The lid of our thermal cycler has a hollow knob with a slip clutch inside. Your part closes the knob from below, keeps it on its screw and centres it there.

Take the underside of the steel clutch disc as datum. The disc is 42 mm across and fixed to the screw.

- Three posts in the knob end level with the datum, 120 degrees apart at 24.5 mm radius. They have pilot holes for 2.9 mm screws.
- The knob's inside is 57.3 mm across here.
- The screw's collar, 14 mm in diameter, reaches from the datum to 2.5 mm below it.
- The fixed brass bearing starts 2.6 mm below the datum and must not be touched.

Springs in the knob lift it with about 13.5 N, so your part rubs on the disc whenever the clutch slips. It also turns on the collar then. Quantity: 3,000 a year.

Posts and disc end at the same level, so a flat ring serves both: it is screwed to the posts and catches under the disc. It can be laser-cut from sheet without a mould.

The material is acetal, because the ring slides on steel at two places, the disc's underside and the screw's collar, and acetal does so with little friction or wear. The springs' 13.5 N is spread over the wide face under the disc, so pressure is negligible.

At 2 mm thick it leaves 0.6 mm to the fixed bearing. The 14.2 mm bore has 0.1 mm of play all round on the collar, which keeps the knob centred. The outside, 56.5 mm, clears the knob's wall by 0.4 mm, so the bore alone does the centring. Three 3.2 mm holes pass the screws.

The part in FreeCAD (millimetres):

```python
"""Knob plate. Its underside is z = 0; its top, z = 2, lies at the datum, the clutch disc's underside."""

import math

import FreeCAD as App
import Part
from FreeCAD import Vector

CLEAR = 3.2
KNOB_D = 64
DISC_T = 2
BALLS = 3
KNOB_SCREW_R = 24.5
COLLAR_D = 14


def ring(outside, bore, h):
    tube = Part.makeCylinder(outside / 2, h)
    return tube.cut(Part.makeCylinder(bore / 2, h + 2, Vector(0, 0, -1)))


KNOB_SCREWS = []
for i in range(BALLS):
    angle = math.radians(180 / BALLS + i * 360 / BALLS)
    KNOB_SCREWS.append(Vector(KNOB_SCREW_R * math.cos(angle), KNOB_SCREW_R * math.sin(angle), 0))

plate = ring(KNOB_D - 7.5, COLLAR_D + 0.2, DISC_T)
for p in KNOB_SCREWS:
    plate = plate.cut(Part.makeCylinder(CLEAR / 2, DISC_T + 2, p - Vector(0, 0, 1)))

result = plate
Part.show(result)
```
